- Joins the magnet ring of a small outer-rotor motor to its shaft.
- Datum: the rear bearing's inner ring (5 mm bore, 6.3 mm outside), which the bell is pressed against; plus is rearward.
- Shaft: straight knurl, 4.54 mm, ending at 2.7 mm; its last 0.3 mm is a lead-in.
- Steel flux ring: 41 mm bore, 43.2 mm outside, from -6.0 to 3.7 mm, bonded on.
- 28 magnets inside it, 3.6 mm wide, evenly spaced, ending at 2.0 mm.
- Stator: 38 mm across, up to 2.0 mm; coils from 23.6 to 36.4 mm across, up to 3.3 mm. An 11 mm recess in its support is open around the shaft.
- Encoder magnet: 21 x 16 x 1 mm, rear face at 4.6 mm. The sensor starts at 5.2 mm.
- Output's magnet: 5 mm across, from 3.1 to 4.6 mm, on a thin shaft that comes through the hollow motor shaft and turns at its own speed.
- 0.9 N m, 2,880 rpm.
- 3,000 a year.

Between coils at 3.3 mm and a sensor at 5.2 mm there is room only for a thin web: 0.9 mm, with 0.4 mm to the coils and 0.6 mm to the sensor. In 7075-T6 it can be cut that thin. Hub, bore and rim are cut in one chucking so that the magnets run true to the shaft.

The 4.5 mm bore grips the knurl over 2.25 mm, between the lead-ins of bore and shaft. At 0.9 N m the shear there is 400 N over 32 mm², about 13 MPa. A 6.2 mm shoulder touches only the bearing's inner ring. The rim, 40.96 mm outside, centres the flux ring, and its edge is milled into 28 fingers with 3.7 mm gaps that space the magnets. Steel fingers would bridge neighbouring poles; aluminium ones don't. The encoder magnet sits flush in a 1 mm recess; there the web steps forward, inside the ring of coils. A 7 mm recess in the middle clears the output's magnet. Seven 6.5 mm holes lighten the web.

CAD program (CadQuery, mm):

```python
"""Rotor bell."""

import cadquery as cq

SLIP = 0.04
FINE_LEAD_IN = 0.15
OUTPUT_FACE, INPUT_FACE = 8, 3
WASHER_T = 0.2
END_PLAY = 0.05
SUN_WASHER_T = 0.5
SUN_WASHER_SUNK = 0.3
MAIN_W = 5
LIP_T, RELIEF, MAIN_SETBACK = 1.4, 0.3, 0.1
CAGE_PLATE_T = 2.5
POST_H = OUTPUT_FACE + 2 * (WASHER_T + END_PLAY)
CARRIER_T = 2.8
THRUST_PLATE_T = 0.3
PARTITION_T = 1.2
STACK = 8
END_TURN = 1.3
END_TURN_GAP = 0.6
POLES = 28
ROTOR_D, FLUX_RING_BORE = 43.2, 41
WEB_T, WEB_GAP, RIM_BORE, FINGER_H, FINGER_GAP = 0.9, 0.4, 38.8, 0.8, 3.7
BELL_HOLES, BELL_HOLE_D, BELL_HOLE_CIRCLE = 7, 6.5, 30.8
HUB_D, DISH_D, DISH_T, HUB_RECESS_D = 10, 22.8, 0.9, 7
KNURL_D = 4.5
SHAFT_SHOULDER_D = 6.2
SMALL_W = 3
SPACER_L = 3
RING_MAGNET_D = 21
RING_MAGNET_T = 1
RING_AT = LIP_T
FRONT_MAIN_AT = RING_AT + MAIN_SETBACK
CAGE_AT = FRONT_MAIN_AT + MAIN_W
REAR_MAIN_AT = CAGE_AT + POST_H
CAGE_PLATE_END = REAR_MAIN_AT + CAGE_PLATE_T
SUN_WASHER_AT = CAGE_PLATE_END - SUN_WASHER_SUNK
CARRIER_AT = SUN_WASHER_AT + SUN_WASHER_T + 2 * END_PLAY
INPUT_PLANET_AT = CARRIER_AT + CARRIER_T + WASHER_T + END_PLAY
THRUST_PLATE_AT = INPUT_PLANET_AT + INPUT_FACE + END_PLAY
PARTITION_AT = THRUST_PLATE_AT + THRUST_PLATE_T
FRONT_SMALL_AT = PARTITION_AT + 2 * END_PLAY
REAR_SMALL_AT = FRONT_SMALL_AT + SMALL_W + SPACER_L
HUB_AT = REAR_SMALL_AT + SMALL_W
STACK_AT = PARTITION_AT + PARTITION_T + END_TURN_GAP + END_TURN
WEB_AT = STACK_AT + STACK + END_TURN + WEB_GAP
BELL_END = WEB_AT + WEB_T
RING_MAGNET_AT = BELL_END - RING_MAGNET_T
SHAFT_END = RING_MAGNET_AT - DISH_T


def turned(outline):
    """A turned piece, from the (diameter, z) corners of its section."""
    return (
        cq.Workplane("XZ")
        .polyline([(d / 2, z) for d, z in outline])
        .close()
        .revolve(360, (0, 0, 0), (0, 1, 0))
    )


BELL_L, RIM_D = BELL_END - HUB_AT, FLUX_RING_BORE - SLIP
FINGER_TIP = STACK_AT + STACK - FINGER_H - HUB_AT
BELL_OUTSIDE = [(RIM_D - 2 * FINE_LEAD_IN, FINGER_TIP), (RIM_D, FINGER_TIP + FINE_LEAD_IN), (RIM_D, BELL_L - WEB_T), (ROTOR_D, BELL_L - WEB_T),
                (ROTOR_D, BELL_L - FINE_LEAD_IN), (ROTOR_D - 2 * FINE_LEAD_IN, BELL_L)]
BELL_INSIDE = [(RING_MAGNET_D + SLIP, BELL_L), (RING_MAGNET_D + SLIP, BELL_L - RING_MAGNET_T), (HUB_RECESS_D, BELL_L - RING_MAGNET_T),
               (HUB_RECESS_D, SHAFT_END - HUB_AT), (KNURL_D, SHAFT_END - HUB_AT), (KNURL_D, FINE_LEAD_IN), (KNURL_D + 2 * FINE_LEAD_IN, 0)]
BELL_FRONT = [(SHAFT_SHOULDER_D, 0), (SHAFT_SHOULDER_D, RELIEF), (HUB_D, RELIEF), (HUB_D, SHAFT_END - HUB_AT), (DISH_D, SHAFT_END - HUB_AT),
              (DISH_D, BELL_L - WEB_T), (RIM_BORE, BELL_L - WEB_T), (RIM_BORE, FINGER_TIP)]

bell = turned(BELL_OUTSIDE + BELL_INSIDE + BELL_FRONT)

# fingers that space the magnets and take their torque
finger_gaps = (
    cq.Workplane("XY", origin=(0, 0, FINGER_TIP))
    .polarArray(FLUX_RING_BORE / 2, 0, 360, POLES)
    .rect(ROTOR_D - RIM_BORE, FINGER_GAP)
    .extrude(FINGER_H)
)
holes = (
    cq.Workplane("XY")
    .polarArray(BELL_HOLE_CIRCLE / 2, 0, 360, BELL_HOLES)
    .circle(BELL_HOLE_D / 2)
    .extrude(BELL_L + 1)
)

result = bell.cut(finger_gaps).cut(holes)
```
